A mower's petrol engine stands on a 3 mm steel deck that hangs from four cranks. Two cross ribs stiffen the deck, one ahead of the engine and one behind. This part joins them on each side of the engine, so that the engine doesn't rock on the sheet.

- The ribs are 35 mm square steel tubes on top of the deck. Their facing sides are 309 mm apart.
- A 4 mm reinforcing plate lies under the engine and ends 150 mm from the crankshaft's axis. The part runs along its edge.
- The starter motor hangs over the part on one side, 36 mm above the deck.
- The engine weighs 31 kg and runs at 2,300 rpm, which shakes the deck at 38 Hz.
- Wet grass and washing water must not collect under it.
- Two per mower, 600 a year.

The job is stiffness in bending and twist at little weight, which calls for a closed section. I take square tube, 25 x 25 x 2 mm in S235, sawn square to 309 mm so that it fits between the ribs. It is welded to them, to the deck and to the reinforcing plate, and closes a frame round the engine.

The height comes from the starter. The ribs' 35 mm tube would leave 1 mm below it; 25 mm leaves 11 mm.

With sharp corners the tube by itself would have a second moment of (25⁴ - 21⁴) / 12 = 16,300 mm⁴; its rounded corners leave 15,400. A flat bar of the same weight on edge, 7 x 25 mm, has 9,100 and hardly resists twist. The welds run unbroken along both bottom edges and round both ends, so water stays out of the tube and from under it. But the closed frame is itself a tray: without drains it would hold water and wet grass up to 25 - 4 = 21 mm deep round the engine's foot. So I ask the designers of the plate and the deck for a 10 mm drain hole through both in each of the frame's four corners, its centre 15 mm in from tube and rib. The water then runs out whichever way the mower leans; grass that stays behind has to be brushed out at washing, so that it doesn't block the holes. The tube itself has no holes and no mitres, so one saw stop makes all 600. How far the deck's own frequency lies from 38 Hz is to be measured on the first machine.

The part in build123d (millimetres):

```python
"""Deck stringer, drawn upright: z runs along the tube from one sawn end, and the origin is the middle of its section. On the mower it lies flat on the deck."""

from math import radians, tan
from build123d import *

TUBE_WALL, TUBE_CORNER = 2, 3
RIB = 35
RIB_Y = 172
STRINGER = 25
STRINGER_L = 2 * RIB_Y - RIB


def outline(*corners):
    """A sketch through corners (u, v), or (u, v, radius) where they are rounded."""
    points = [c[:2] for c in corners]
    turning = sum(a[0] * b[1] - a[1] * b[0] for a, b in zip(points, points[1:] + points[:1]))
    with BuildSketch() as sketch:
        Polygon(*(points if turning > 0 else points[::-1]), align=None)
        for u, v, *radius in corners:
            if radius:
                fillet(sketch.vertices().sort_by_distance((u, v, 0))[0], radius[0])
    return sketch.sketch


w = STRINGER
h = STRINGER
length = STRINGER_L
start = 0
end = 0

with BuildPart() as part:
    with BuildSketch(Plane.XY.offset(-w)):
        RectangleRounded(w, h, TUBE_CORNER)
        RectangleRounded(w - 2 * TUBE_WALL, h - 2 * TUBE_WALL, TUBE_CORNER - TUBE_WALL, mode=Mode.SUBTRACT)
    extrude(amount=length + 2 * w)
    a, b = w * tan(radians(start)), w * tan(radians(end))
    extrude(Plane.XZ * outline((-w, -a), (w, a), (w, length + b), (-w, length - b)), h, both=True, mode=Mode.INTERSECT)

result = part.part
```
